Two upright rails carry the bus bars, breakers and front plates of a panelboard, about 11 kg together, on the box's back. From the rail's middle and its line of fixings, M6 studs with raised collars stand 33 mm outward, at 215 above and below. On the fixing line, clinch nuts for M6, which need 8.7 holes, hold two insulators at +181.8 and -80.2 and two posts at ±254. The left rail stands turned half round, so there the insulators fall at -181.8 and +80.2. The insulators' screws reach 11 behind the face they sit on. The rail also earths what it carries. Yearly need: 6,000, preferably of one kind.

The fixings must stand clear of the box's back while the studs are reached from the front, which suggests a Z: an upper flange for the insulators, a web, and a foot beside it for the nuts.

It is cut by laser from 2 mm galvanised sheet and folded twice. The zinc needs no paint, so the joints conduct to earth.

The rail is 560 long and 16 high. The screws' tips end 11 below the upper face, and so stay 5 above the plane of the foot. The upper flange is 40 wide over the web, and the foot 26.

Every hole is made at both plus and minus its height: six of 8.7 and two of 8 for the studs. Two 8.7 holes stay empty in each rail, but one part then serves left and right. The 8 mm holes give the M6 studs 1 mm of play each way for weld position.

CAD program (OpenSCAD, mm):

```openscad
// Base rail. One rail serves both sides, so it has each hole twice.

$fn = 96;

SHEET = 1.5;
PLATE = 2;
FOOT_T = 3;
FLOOR = FOOT_T + SHEET;
PITCH = 25.4;
BUS_Y = 48;
CHASSIS_Y = BUS_Y - 2 * PITCH;
RAIL_L = 560;
RAIL_IN = 88;
RAIL_WEB = 126;
RAIL_OUT = 152;
RAIL_TOP = 22;
STUD_X = 139;
STUD_Y = 215;
STUD_HOLE = 8;
COLLAR_T = 1.5;
COLLAR_FACE = FLOOR + COLLAR_T;
FIX_X = 106;
CLINCH_HOLE = 8.7;
SUPPORT_Y = 131;
POST_Y = 10 * PITCH;
SIDES = [1, -1];

RAIL_H = RAIL_TOP - COLLAR_FACE;
SUPPORT_YS = [for (side = SIDES) BUS_Y + side * SUPPORT_Y];
POST_YS = [for (side = SIDES) CHASSIS_Y + side * POST_Y];

BEND_IN = PLATE;              // inner radius of the folds
BEND_OUT = BEND_IN + PLATE;

function arc(centre, r, from, to, steps = $fn / 4) =
    [for (i = [0 : steps])
        let (a = from + (to - from) * i / steps)
        centre + r * [cos(a), sin(a)]];

// The section of the folded sheet: top flange, web, bottom flange.
module rail_section() {
    x_in = RAIL_IN - FIX_X;
    x_web = RAIL_WEB - FIX_X;
    x_out = RAIL_OUT - FIX_X;
    top_bend = [x_web - BEND_IN, RAIL_H - BEND_OUT];
    bottom_bend = [x_web + BEND_OUT, BEND_OUT];

    polygon(concat(
        [[x_in, RAIL_H - PLATE]],
        arc(top_bend, BEND_IN, 90, 0),
        arc(bottom_bend, BEND_OUT, 180, 270),
        [[x_out, 0], [x_out, PLATE]],
        arc(bottom_bend, BEND_IN, 270, 180),
        arc(top_bend, BEND_OUT, 0, 90),
        [[x_in, RAIL_H]]
    ));
}

module holes(points, d, depth = 400) {
    for (p = points)
        translate(p)
            cylinder(d = d, h = depth, center = true);
}

difference() {
    rotate([90, 0, 0])
        linear_extrude(height = RAIL_L, center = true)
            rail_section();

    holes([for (side = SIDES, y = concat(SUPPORT_YS, [POST_YS[0]]))
        [0, side * (y - CHASSIS_Y)]], CLINCH_HOLE);
    holes([for (side = SIDES) [STUD_X - FIX_X, side * STUD_Y]], STUD_HOLE);
}
```
